Vibration may slacken the hand nut that holds a drone's landing leg. Give us something that stops it turning by itself, stays on the leg when the nut is undone, and needs no tool.

The leg is a 25 mm tube, leaning 30° from the vertical with its foot outward. The nut is smooth, 34 mm in diameter and 18 mm long. Datum is the centre of the nut's lower face. Above it a horizontal plate ends in a tongue 8 mm wide, 2.5 mm thick and 7 mm long. The tongue's tip is 12 mm outboard of the datum and its underside 60 mm higher. Expect dew, mud, sunlight and cold fingers. 400 a year.

Friction is enough, if something soft is always pressed on the nut. I use a strap of 2 mm EPDM rubber, which stands sun and wet.

One end is a ring with a 24.3 mm bore. Stretched over the 25 mm leg it grips below the nut, so the keeper can't get lost. From the ring a strap 15 mm wide turns up along the nut, then bends by 30° to run upright to the tongue. An eye of 8 x 2.5 mm hooks over it, with 3.5 mm of rubber on each side and 5 mm above.

The free shape is made too small: the strap lies 0.4 mm inside the nut's surface, and the eye sits 6 mm below the tongue. A millimetre or so isn't enough. The second bend turns away from the nut, so a pull straightens it and lifts the strap off the nut's side. The taut way from under the nut, round its lower edge, to the top of the tongue measures 57 mm. With the eye 1 mm below the tongue the free strap would measure 57 mm too: hooked on, it would be all but slack and wouldn't hold the nut. With 6 mm, 52 mm of strap is stretched by 5 mm, and with a modulus of 3 MPa it pulls with 3 x 30 x 5/52 = 9 N round the nut's lower edge, if the ring holds still. But the ring's two sides, each 3.85 mm wide and 36 mm long, stretch too: sliding freely on the leg, they would leave 3 x 5/(52/30 + 36/15.4) = 3.7 N. The true pull lies between, and even the least is over thirty times the weight of the 11 g nut. The rubber above the eye stays at 5 mm, since the sleeve on the drone's rear arm sweeps past 9 mm above the plate when the arm is folded, and would catch an end of 10 mm. The flat blank is cut from half-cured sheet by laser and cured over a form with 2 mm bends, which needs no mould.

The part in build123d (millimetres):

```python
"""Nut keeper. A rubber ring under the leg nut. Its strap is stretched round the nut and over the gear plate's tongue, so that the nut can't turn by itself. z runs up along the leg and x outward; the origin is on the leg's axis at the ring's underside, 1.6 mm below the nut's lower face."""

from build123d import *

GEAR_Z, GEAR_T = 256.5, 2.5
TONGUE_HALF = 4
TRACK_X, SKID_Z, SPLAY = 226, 11, 30
LEG_TOP = 217  # along the leg from the skid
LEG_NUT_D = 34
LEG_NUT_LIP = 3
KEEPER_T, KEEPER_W, KEEPER_R, KEEPER_RISE, KEEPER_TOP, KEEPER_RING, KEEPER_BORE = 2, 15, 2, 12, 258, 32, 24.3
KEEPER_PRESS, KEEPER_STRETCH = 0.4, 6  # the free keeper lies so far inside the nut, and its eye so far short of the tongue
RIGHT_LEG = Pos(TRACK_X, 0, SKID_Z) * Rot(0, -SPLAY, 0)
KEEPER_PLACE = Pos(0, 0, LEG_TOP - LEG_NUT_LIP - KEEPER_T + KEEPER_PRESS)
KEEPER_BEND = LEG_NUT_D / 2 - KEEPER_PRESS - KEEPER_R
KEEPER_KNEE = Pos(KEEPER_BEND + 2 * KEEPER_R + KEEPER_T, 0, KEEPER_T + KEEPER_R + KEEPER_RISE)  # the centre of its second bend
KEEPER_KNEE_Z = (RIGHT_LEG * KEEPER_PLACE * KEEPER_KNEE).position.Z
KEEPER_TAB, KEEPER_EYE = KEEPER_TOP - KEEPER_KNEE_Z, GEAR_Z + GEAR_T / 2 - KEEPER_STRETCH - KEEPER_KNEE_Z

outer = KEEPER_R + KEEPER_T
with BuildPart() as keeper:
    with BuildSketch():
        Circle(KEEPER_RING / 2)
        Rectangle(KEEPER_BEND, KEEPER_W, align=(Align.MIN, Align.CENTER))
        with Locations((KEEPER_BEND, 0)):
            Rectangle(KEEPER_RING, KEEPER_RING, align=(Align.MIN, Align.CENTER), mode=Mode.SUBTRACT)
        Circle(KEEPER_BORE / 2, mode=Mode.SUBTRACT)
    extrude(amount=KEEPER_T)
    with BuildSketch(Plane.XZ):
        with BuildLine():
            foot = JernArc((KEEPER_BEND, KEEPER_T / 2), (1, 0), KEEPER_R + KEEPER_T / 2, 90)
            rise = PolarLine(foot @ 1, KEEPER_RISE, 90)
            knee = JernArc(rise @ 1, (0, 1), KEEPER_R + KEEPER_T / 2, -SPLAY)
            PolarLine(knee @ 1, KEEPER_TAB, 90 - SPLAY)
        trace(line_width=KEEPER_T)
    extrude(amount=KEEPER_W / 2, both=True)
    with Locations(KEEPER_KNEE * Rot(0, SPLAY, 0) * Pos(-outer, 0, KEEPER_EYE)):
        Box(2 * outer, 2 * TONGUE_HALF, GEAR_T, mode=Mode.SUBTRACT)

result = keeper.part
```
